Main shaft of a circuit breaker's spring drive: it stretches two springs, then spins a cam that closes the breaker. Positions are x in mm from the middle between the side plates, right positive.

- Needle bearings without inner rings, bore 20, 12 wide, at ±51.5.
- Cranks with 17 mm hexagon bores, 17 deep, from -58.5 and 73.5 outward, each clamped by an M8 bolt. They must not rock.
- Springs pull 1,390 N each, at -114 and 129.
- Freewheel sleeve: bore 20 from 58 to 63.5, then a 17.1 mm hexagon to 73.5.
- Drive wheel, 21 mm hexagon, -45.3 to -34.7.
- Gear turning freely, bore 25, -34.5 to -22.5.
- Cam, 21 mm hexagon, -2 to 10.
- Latch on a needle bearing, bore 20, 19.5 to 39.5.
- All hexagons have their flats in line.
- Torque 61 N m; 10,000 cycles with shocks.
- Indoors; 1,500 a year.

Needles run directly on this shaft, so its journals must be hard, while the core has to stand shocks. 16MnCr5 gives both: turned, milled, case-hardened and ground, with nickel outside the fitted surfaces.

A 32 mm collar between the gear and the cam divides the shaft. Drive wheel and gear slide on from the left, cam and latch from the right, and the diameters fall toward both ends.

Hexagons carry the torque. Those for wheel and cam are 0.1 mm under their bores and go on by hand. The end ones are ground 0.03 mm over 17 mm, so the cranks are pressed on and cannot rock when the load reverses. Each end is tapped M8, and its mouth is countersunk at 60 degrees to 11 mm across, because the shaft is ground between centres: in a plain tapped hole they would bear only on the edge of the thread. The countersink takes 2.6 mm of the 20 mm thread and leaves 17.4 mm for the bolt.

The weakest place is the 16.5 mm neck beside the right journal: 1,390 N x 64.75 mm / 441 mm³ = 204 MPa. The necks where the hexagons end are round-bottomed, with 0.75 mm radius, to soften the notch. Undercuts 0.2 mm deep, 0.165 mm beside the gear, let the grinding wheel run out at the shoulders.

The model, in build123d:

```python
"""Charging shaft."""

import math
from build123d import *

def heading(start, end):
    return math.degrees(math.atan2(end[1] - start[1], end[0] - start[0]))


def width(span):
    return span[1] - span[0]


RUN = 0.04  # off a journal
SLIP = 0.1  # off a driving hexagon, or what is pushed together by hand
PRESS = 0.03  # on a pressed seat
BUSHED = RUN + PRESS  # off a journal whose bronze bush closes in as it is pressed
END_PLAY = 0.2
LEAD_IN, EDGE = 0.5, 0.3  # usual chamfers of a turned piece, outside and at a bore's mouth; this shaft's ends have END_LEAD_IN
UNDERCUT = (0.2, 1.5)  # depth and width, where the grinding wheel runs out at a shoulder
NECK_R = 0.75
TAP_DRILL = {3: 2.5, 4: 3.3, 5: 4.2, 6: 5, 8: 6.8, 25: 23.5}
BLIND_THREAD, DRILL_POINT = {4: (9, 11), 6: (14, 17), 8: (20, 24)}, 140  # depth of the thread and of the drilled hole, and the angle in which it ends
CENTRE_MOUTH = 11  # across the 60 degree countersink of a tapped end, which seats the grinding centre
NEEDLE_BEARING = (20, 26, 12)  # HK2012: bore, outside, width
INNER = 47.5
HOUSING_FLANGE = (36, 2)
HOUSING_X = INNER - HOUSING_FLANGE[1]
MAIN = (60, 134)
GEAR_X, GEAR_BUSH = (-34.5, -22.5), (25, 29)
ROD = (67, 381)
SPRING_X = (-114, 129)
DEAD_CENTRE = heading(MAIN, ROD)
CRANK_REACH = 55.5
CRANK_X = (SPRING_X[0] + CRANK_REACH, SPRING_X[1] - CRANK_REACH)  # the hubs' inner faces
CRANK_SEAT = 17
JOURNAL = NEEDLE_BEARING[0]
END_HEX, END_HEX_D, END_NECK, END_LEAD_IN = 17, 19.4, 16.5, 2
DRIVE_HEX, DRIVE_NECK, SHAFT_COLLAR = 21, 20, 32
DRIVE_HEX_D = 24
CAM_X = (-2, 10)
WHEEL_X = (-HOUSING_X + END_PLAY, GEAR_X[0] - END_PLAY)
SLEEVE_SEAT = 63.5  # the sleeve is centred on the journal's end, and the right crank clamps it on this shoulder


def side(x=0):
    return Plane.YZ.offset(x)


def tapped_hole(d, mouth, inward):
    (threaded, drilled), core = BLIND_THREAD[d], TAP_DRILL[d] / 2
    with BuildSketch(Plane(mouth, x_dir=inward, z_dir=(0, 0, 1))) as section:
        Polygon((0, 0), (0, CENTRE_MOUTH / 2), ((CENTRE_MOUTH - d) / 2 * math.sqrt(3), d / 2), (threaded, d / 2), (threaded, core), (drilled, core), (drilled + core / math.tan(math.radians(DRILL_POINT / 2)), 0), align=None)
    revolve(section.sketch, Axis(mouth, inward), mode=Mode.SUBTRACT)


def tapped_ends(d, span):
    for x, inward in zip(span, (1, -1)):
        tapped_hole(d, (x, 0, 0), (inward, 0, 0))


def mill_hexagon(flats, span, angle=DEAD_CENTRE):
    with BuildSketch(side(span[0])) as waste:
        Circle(flats)
        RegularPolygon(flats / 2, 6, major_radius=False, rotation=angle, mode=Mode.SUBTRACT)
    extrude(waste.sketch, amount=width(span), mode=Mode.SUBTRACT)


def groove(d, start, wide):
    with BuildSketch(side(start)) as ring:
        Circle(d / 2 + 3)
        Circle(d / 2, mode=Mode.SUBTRACT)
    extrude(ring.sketch, amount=wide, mode=Mode.SUBTRACT)


def undercut(d, shoulder, way):
    groove(d - 2 * UNDERCUT[0], shoulder, way * UNDERCUT[1])


def neck(d, shoulder, way):
    """A round-bottomed groove, in which a driving hexagon runs out at its shoulder."""
    with BuildSketch() as section:
        with Locations((shoulder + way * NECK_R, d / 2 + SHAFT_COLLAR / 2)):
            SlotOverall(SHAFT_COLLAR, 2 * NECK_R, rotation=90)
    revolve(section.sketch, Axis.X, mode=Mode.SUBTRACT)


def stepped(start, *steps, hole=0, lead_in=LEAD_IN):
    """Half the section of a turned piece on the x axis; a step is its diameter and the x at which it ends."""
    corners, x = [(start, hole / 2)], start
    for d, end in steps:
        corners += [(x, d / 2), (end, d / 2)]
        x = end
    with BuildSketch() as section:
        Polygon((x, hole / 2), *dict.fromkeys(corners[::-1]), align=None)
        if lead_in:
            chamfer([section.vertices().group_by(Axis.X)[k].sort_by(Axis.Y)[-1] for k in (0, -1)], lead_in)
        if lead_in and hole:
            chamfer(section.vertices().group_by(Axis.Y)[0], EDGE)
    return section.sketch


left, right = CRANK_X[0] - CRANK_SEAT + 0.5, CRANK_X[1] + CRANK_SEAT - 0.5
steps = (JOURNAL, WHEEL_X[0]), (DRIVE_HEX_D, WHEEL_X[1]), (GEAR_BUSH[0] - BUSHED, GEAR_X[1] + END_PLAY), (SHAFT_COLLAR, CAM_X[0]), (DRIVE_HEX_D, CAM_X[1]), (JOURNAL, SLEEVE_SEAT)
with BuildPart() as shaft:
    revolve(stepped(left, (END_HEX_D, CRANK_X[0]), *steps, (END_HEX_D, right), lead_in=END_LEAD_IN), Axis.X)
    for span in (WHEEL_X, CAM_X):
        mill_hexagon(DRIVE_HEX - SLIP, span)
    for span in ((left, CRANK_X[0]), (SLEEVE_SEAT, right)):
        mill_hexagon(END_HEX + PRESS, span)  # hardened and ground; the cranks are pressed on
    neck(DRIVE_NECK, WHEEL_X[1], -1)
    neck(DRIVE_NECK, CAM_X[0], 1)
    neck(END_NECK, CRANK_X[0], -1)
    neck(END_NECK, SLEEVE_SEAT, 1)
    undercut(JOURNAL, WHEEL_X[0], -1)
    undercut(GEAR_BUSH[0], GEAR_X[1] + END_PLAY, -1)
    undercut(JOURNAL, CAM_X[1], 1)
    tapped_ends(8, (left, right))

result = shaft.part
```
